Two cameras must look down at one point from slightly different sides and keep their aim. That point is the origin; z is up.

- Each camera tilts 9° from vertical, one toward +x and one toward -x, with its body's centre 540 mm from the origin.
- A camera weighs 0.42 kg. Its body is 44 mm square and 60 mm long, with 3 mm chamfers along its length, and has two M4 threads in its flat +y side, at y = 22 mm, 15 mm before and behind its centre along its line of sight.
- Above is a horizontal aluminium plate, underside at z = 719 mm, with M6 threads at x = ±100, y = 50 mm.
- The space is dark inside, and reflections spoil the images.
- Images are taken only while the robots stand still.
- Cameras must come off without losing their angle. 20 brackets a year.

What matters most is the angle between the cameras, so both hang on one piece. Four laser-cut holes of 4.5 mm take the cameras' screws, but their play, 0.5 mm over 30 mm, lets a camera turn by up to about 1° either way. With screws alone, one that is taken off can come back almost 2° from where it was, and must be calibrated again. So the two 9° tilts are set by two 4 x 12 mm dowel pins for each camera, pressed into holes reamed in the upright after coating: 24 mm from the line of sight, on the side toward the other camera, and 20 mm before and behind the body's centre. They stand 9 mm out toward the camera, 6 mm past its chamfer, and its side is held against them while its screws are tightened. The pins are 40 mm apart, so even 0.02 mm of dirt at one of them turns the camera by only 0.03°, and it keeps its angle.

The bracket is a simple angle of 3 mm DC01, 230 mm wide, folded once. Its flange, 42 mm deep, lies under the plate on two M6 screws in 7 mm holes, which leave a little play to line up the pair. The upright drops 220 mm, 20 mm past the lowest camera screw. Black powder coat keeps reflections down.

Stiffness is the weak side. With 186 mm down to the cameras and about 1.1 kg moving, the upright alone gives 51 N/mm, which means 34 Hz at most, and the flange's own give lowers that. That is acceptable only because images are taken at standstill; how long the swing takes to die out has to be tested.

CAD program (CadQuery, mm):

```python
"""Camera bracket. The point that the cameras look at, the brief's origin, lies at z = 1481 here."""

import math
import cadquery as cq

BOTH = (-1, 1)
CLEAR = {2: 2.4, 3: 3.4, 4: 4.5, 5: 5.5, 6: 6.6, 8: 9, 10: 11, 12: 13.5}  # ISO 273

HEAD_TOP = 2200
BAR_BOTTOM = 1501
CAMERA_TILT = math.radians(9)
DOME_CUT = 20  # the point that the cameras look at lies this far below BAR_BOTTOM
DOME_CENTRE = BAR_BOTTOM - DOME_CUT
CAMERA_RANGE, OPTIC_HALF = 540, 22
OPTIC_THREADS = (-15, 15)
PIN_D, PIN_REACH = 4, 20  # each camera's side lies against two dowel pins, this far before and behind its centre
CRADLE_T, CRADLE_SCREW_Y = 3, OPTIC_HALF + 28
BEND = 1.25 * CRADLE_T
half = 115


def camera_point(side, along, inward=0):
    """The (x, z) of a point along a camera's axis from the dome's centre, and inward toward the other camera."""
    x = along * math.sin(CAMERA_TILT) - inward * math.cos(CAMERA_TILT)
    z = along * math.cos(CAMERA_TILT) + inward * math.sin(CAMERA_TILT)
    return side * x, DOME_CENTRE + z


spots = [camera_point(side, CAMERA_RANGE + z) for side in BOTH for z in OPTIC_THREADS]
# The pins stand on the side toward the other camera; their holes are reamed after coating
pins = [camera_point(side, CAMERA_RANGE + end * PIN_REACH, OPTIC_HALF + PIN_D / 2) for side in BOTH for end in BOTH]
cradle_screws = [(side * (half - 15), CRADLE_SCREW_Y) for side in BOTH]

front, bottom = CRADLE_SCREW_Y + 14, round(spots[0][1]) - 20
inner_y, inner_z = OPTIC_HALF + CRADLE_T, HEAD_TOP - CRADLE_T

bracket = (
    cq.Workplane("YZ")
    .polyline([
        (front, HEAD_TOP),
        (OPTIC_HALF, HEAD_TOP),
        (OPTIC_HALF, bottom),
        (inner_y, bottom),
        (inner_y, inner_z),
        (front, inner_z),
    ])
    .close()
    .extrude(half, both=True)
    .edges(cq.selectors.NearestToPointSelector((0, OPTIC_HALF, HEAD_TOP)))
    .fillet(BEND + CRADLE_T)
    .edges(cq.selectors.NearestToPointSelector((0, inner_y, inner_z)))
    .fillet(BEND)
)

back = cq.Workplane("XZ", origin=(0, OPTIC_HALF, 0))
camera_holes = back.pushPoints(spots).circle(CLEAR[4] / 2).extrude(-(CRADLE_T + 1))
pin_holes = back.pushPoints(pins).circle(PIN_D / 2).extrude(-(CRADLE_T + 1))
screw_holes = (
    cq.Workplane("XY", origin=(0, 0, HEAD_TOP))
    .pushPoints(cradle_screws)
    .circle(7 / 2)
    .extrude(-(CRADLE_T + 1))
)

result = bracket.cut(camera_holes).cut(screw_holes).cut(pin_holes)
```
